Eight O-rings (0.74 x 1.02 mm) lie in open seats, 2.5 mm across and 1.2 deep, in the top of a small pump block, and this part shuts them in while 0.8 mm pistons slide through. Seen from the block's centre, the seats are on a 5.5 mm radius, the first at 22.5°. The block's top is 15.6 x 19 mm, with four pilot holes on 10.4 x 14.2 for 2.2 mm screws, whose heads are 4.2 across and 1.8 high, and a 2.5 mm guide rod standing at 9.3 mm on the long axis. A 3 mm lead screw turns in the middle. A plate that carries the pistons comes down over the whole top and must stop here at 4.5 mm above the block, pushed by about 10 N. The pump sees 121 °C steam at times; 3,000 a year.

Steam at 121 °C rules out most cheap plastics; PEI stands it, and injection moulding forms all the holes at once. The cap is a 2 mm plate with the block's own outline, widened by a round lobe for the guide rod.

Each piston hole is 1.2 mm wide, so the piston never touches it, yet it covers most of the O-ring and keeps it in its seat. A 60° cone opens each hole to 2.4 mm at the top. Eight thin pistons have to enter together, and the cones lead them in.

A boss 7 mm across rises a further 2.5 mm round the screw and is the stop. It ends at 4.5 mm, about 0.7 mm above the screw heads, so the plate lands on the boss and not on the heads. The middle hole narrows by its draft from 3.7 to 3.5 mm, which still clears the turning thread. Four 2.4 mm holes take the screws, and the rod passes with 0.1 mm all round.

The model, in CadQuery:

```python
"""Cylinder cap."""

import cadquery as cq

CHANNELS = 8
PISTON_CIRCLE = 5.5
FLANGE = (15.6, 19)
BORE_D = 1
CAP_T = 2
CAP_BOSS = 2.5
CAP_SCREWS = (10.4, 14.2)
ROD_D = 2.5
ROD_AT = 9.3
HUB_D = 7
SCREW_D = 3


def post(d, z0, z1, taper=0):
    return cq.Workplane("XY", origin=(0, 0, z0)).circle(d / 2).extrude(z1 - z0, taper=taper)


def flange_plan():
    return (
        cq.Sketch()
        .rect(*FLANGE)
        .vertices()
        .fillet(2)
        .reset()
        .push([(0, ROD_AT)])
        .circle(ROD_D / 2 + 1.5)
        .reset()
        .clean()
    )


top = cq.Workplane("XY", origin=(0, 0, CAP_T))

cap = (
    cq.Workplane("XY")
    .placeSketch(flange_plan())
    .extrude(CAP_T, taper=1)
    .union(post(HUB_D, CAP_T, CAP_T + CAP_BOSS, 1))
    .cut(post(SCREW_D + 0.7, 0, CAP_T + CAP_BOSS, 1))
    .copyWorkplane(top)
    .rarray(*CAP_SCREWS, 2, 2)
    .hole(2 * 1.2)
    .copyWorkplane(top)
    .pushPoints([(0, ROD_AT)])
    .hole(ROD_D + 0.2)
    # cones lead the pistons in
    .copyWorkplane(top)
    .polarArray(PISTON_CIRCLE, 180 / CHANNELS, 360, CHANNELS)
    .cskHole(BORE_D + 0.2, 2 * 1.2, 60)
)

result = cap
```
